This is the left half of an underwater manipulator's upper arm; a right half closes it. Measure x from the shoulder pivot toward the elbow, z up, and y from the plane where the halves meet.

- 25 mm pivot pins at x = 0 and 800, through 75.6 mm wide joints that swing between the halves.
- 16 mm cylinder pins at (378, -22) and (422, 22), through eyes 24 mm wide centred on y = 0.
- The pins suit an arm 101.6 mm wide over both halves.
- The cylinders are 57 mm thick and push 33 kN. The first runs back from x = 378 to a pin that circles the shoulder 90 mm out, on the lower side; the second runs to the elbow likewise, on the upper side.

The arm carries 1.2 kN m at mid-length, 2.2 if a cylinder stalls. Seawater, 3000 m. 20 a year.

Both cylinders work inside the arm, so each half is a hollow shell, routed from 6061 plate and anodised.

The outline is 80 mm deep at the pivots and 130 mm at mid-length, where the moment is greatest. There only the two 12.7 mm cheeks carry it: 1.2 kN m / (2 × 12.7 × 130² / 6) = 17 MPa, and 31 MPa when a cylinder stalls.

The cheek's inner face is 38.1 mm from the joint, 0.3 mm clear of the pivoting parts. At the cylinder pins, 32 mm bosses stand in to 12.3 mm, so the eyes are held closely and their pins are sheared, not bent.

Each cylinder leaves one edge of the arm free. A solid spine fills it: above the first, below the second. The spines meet the other half and take six M8 screws, 22 mm deep. Panels 4 mm deep lighten the outside, and its edges are rounded by 6 mm.

CAD program (CadQuery, mm):

```python
"""Upper arm left shell."""

from math import acos, atan2, cos, hypot, sin
import cadquery as cq

LINK_W = 101.6
LINK_GAP = 76.2
SLOT_W = 24.6
PIVOT_D = 25
ANCHOR_D = 16
LINK_END_R = 40
UPPER_L = 800
LONG_REACH = 378
ANCHOR_DROP = 22
UPPER_SCREWS = [(110, 36), (220, 43), (330, 50)]


def lobes(y, *circles):
    """Wire at height y that runs anticlockwise round circles (x, z, r) like a belt."""
    runs = []
    for (x0, z0, r0), (x1, z1, r1) in zip(circles, circles[1:] + circles[:1]):
        out = atan2(z1 - z0, x1 - x0) - acos((r0 - r1) / hypot(x1 - x0, z1 - z0))
        runs.append(((x0 + r0 * cos(out), z0 + r0 * sin(out)), (x1 + r1 * cos(out), z1 + r1 * sin(out))))
    belt = cq.Workplane("XZ", origin=(0, y, 0)).moveTo(*runs[0][0])
    for (_, b), (c, _) in zip(runs, runs[1:] + runs[:1]):
        belt = belt.lineTo(*b).tangentArcPoint(c, relative=False)
    return belt.close()


UPPER_ANCHORS = [(LONG_REACH, -ANCHOR_DROP), (UPPER_L - LONG_REACH, ANCHOR_DROP)]
UPPER_SCREW_SPOTS = UPPER_SCREWS + [(UPPER_L - x, -z) for x, z in UPPER_SCREWS]
SHELL_ROUND = 6


def make_upper_arm_left_shell():
    """Half of the hollow upper arm. Its spine closes it above the shoulder cylinder and below the elbow cylinder."""
    out, inner, mid = LINK_W / 2, LINK_GAP / 2, UPPER_L / 2
    spine = [(100, 90), (95, 24), (mid - 30, 40), (mid - 20, 90)]

    part = (
        lobes(0, (0, 0, LINK_END_R), (mid, 235, 300), (UPPER_L, 0, LINK_END_R), (mid, -235, 300))
        .extrude(-out)
        .faces(">Y")
        .edges()
        .fillet(SHELL_ROUND)
    )

    cavity = (
        cq.Workplane("XZ")
        .polyline(
            [(-60, 90), *spine, (UPPER_L + 60, 90), (UPPER_L + 60, -90)]
            + [(UPPER_L - x, -z) for x, z in spine]
            + [(-60, -90)]
        )
        .close()
        .extrude(-inner)
        .edges("|Y")
        .filter(lambda e: abs(e.Center().z) < 60)
        .fillet(12)
    )
    part = part.cut(cavity)

    bosses = (
        cq.Workplane("XZ", origin=(0, inner, 0))
        .pushPoints(UPPER_ANCHORS)
        .circle(32 / 2)
        .extrude((LINK_GAP - SLOT_W) / 2)
    )
    part = part.union(bosses)

    for a, b in ((85, mid - 85), (UPPER_L - 85, mid + 85)):  # lightening panels
        part = part.cut(lobes(out, (a, 0, 16), (b, 0, 28)).extrude(4))

    inside = cq.Workplane("XZ")
    return (
        part.copyWorkplane(inside)
        .pushPoints([(0, 0), (UPPER_L, 0)])
        .hole(PIVOT_D)
        .copyWorkplane(inside)
        .pushPoints(UPPER_ANCHORS)
        .hole(ANCHOR_D)
        .copyWorkplane(inside)
        .pushPoints(UPPER_SCREW_SPOTS)
        .hole(8, 22)
    )


result = make_upper_arm_left_shell()
```
